The slewing column of a boom machine is a welded box, and its front wall is yours. Datum: slew axis y = 0, rearward positive, and the column's foot z = 0, in mm.

- Two 12 mm side plates, inner faces 136 apart. Their front edges run from (-93, 0) up to (-93, 270), then lean back to (63, 546).
- Three level ribs inside end at y = -75.
- Two 12 mm ears for the lift cylinder stand on the wall, 17 to 29 either side of the middle, from z = 216 to 361.
- The back wall's top runs level, from z = 484 to 494, and is welded to the front wall's inner face.

The cylinder pushes the ears with up to 50 kN: rearward and nearly level with the boom down, but 65° below level with the boom fully raised. The box also carries 5 kNm of twist from the drilling head. It stands outdoors. We build 40 a year.

The wall follows the side plates' knee, so one 10 mm S355 plate with one bend of 29.5° does it. A joint at the knee would put a weld right under the ears.

Each ear brings 25 kN, with its middle 45 mm from the nearer side plate. With the edges welded, that bends the wall by 25 x 45 x 91 / 136 = 753 Nm. Spread evenly over the ear's 159 mm root, 10 mm of plate sees about 284 MPa at peak, under the 355 MPa yield. How evenly it spreads is to be tested, and with the boom fully raised too: the push then crosses the wall at about z = 224, by the ears' lower ends.

The outer face lies 8 mm behind the side plates' edges, which leaves a corner for the outside fillet weld. The wall starts 4 mm above the foot and runs 284 mm up the slope.

On the slope a tab 130 mm long reaches 12 mm out at each side, through the side plates, and sets the angle for welding.

CAD program (build123d, mm):

```python
"""Column front."""

import math
from build123d import *

PLATE = 12  # side plates
COLUMN_IN = 68
FRONT_Y, FRONT_KNEE, FRONT_LEAN, FRONT_LONG, FRONT_T = -85, 268, 29.5, 284, 10
FRONT_TAB = (100, 230)  # along the sloping part


def heading(angle):
    return Vector(math.cos(math.radians(angle)), math.sin(math.radians(angle)))


def along(point, angle, far, aside=0):
    """The point so far from another at an angle, and so far to the left of that line."""
    p = Vector(*point) + heading(angle) * far + heading(angle + 90) * aside
    return p.X, p.Y


def outline(points, mode=Mode.ADD):
    """A polygon in the current sketch, whichever way round its corners are listed."""
    turn = sum(a[0] * b[1] - b[0] * a[1] for a, b in zip(points, points[1:] + points[:1]))
    Polygon(*(points if turn > 0 else points[::-1]), align=None, mode=mode)


def bent(line, t, r=None):
    """Section of a strip from the press brake: its metal lies to the left of the line, and its inside radius is r, or 2 t."""
    r = r or 2 * t
    pts = [Vector(*p) for p in line]
    ways = [(b - a).normalized() for a, b in zip(pts, pts[1:])]
    lefts = [Vector(-w.Y, w.X) for w in ways]
    other = [p + (m + n) * (t / (1 + m.dot(n))) for p, m, n in zip(pts, lefts[:1] + lefts, lefts + lefts[-1:])]
    face = Face(Wire.make_polygon(pts + other[::-1]))
    for p, q, a, b in zip(pts[1:], other[1:], ways, ways[1:]):
        for corner, radius in zip((p, q), (r + t, r) if a.cross(b).Z > 0 else (r, r + t)):
            face = face.fillet_2d(radius, [face.vertices().sort_by_distance(corner)[0]])
    return face


FRONT_BEND, FRONT_UP = (FRONT_Y, FRONT_KNEE), 90 - FRONT_LEAN

with BuildPart() as front:
    with BuildSketch(Plane.YZ):
        add(bent([along(FRONT_BEND, FRONT_UP, FRONT_LONG), FRONT_BEND, (FRONT_Y, 4)], FRONT_T))
    extrude(amount=COLUMN_IN, both=True)
    with BuildSketch(Plane.YZ):
        outline([along(FRONT_BEND, FRONT_UP, s, n) for s, n in zip(sorted(2 * FRONT_TAB), (0, -FRONT_T, -FRONT_T, 0))])
    extrude(amount=COLUMN_IN + PLATE, both=True)

result = front.part
```
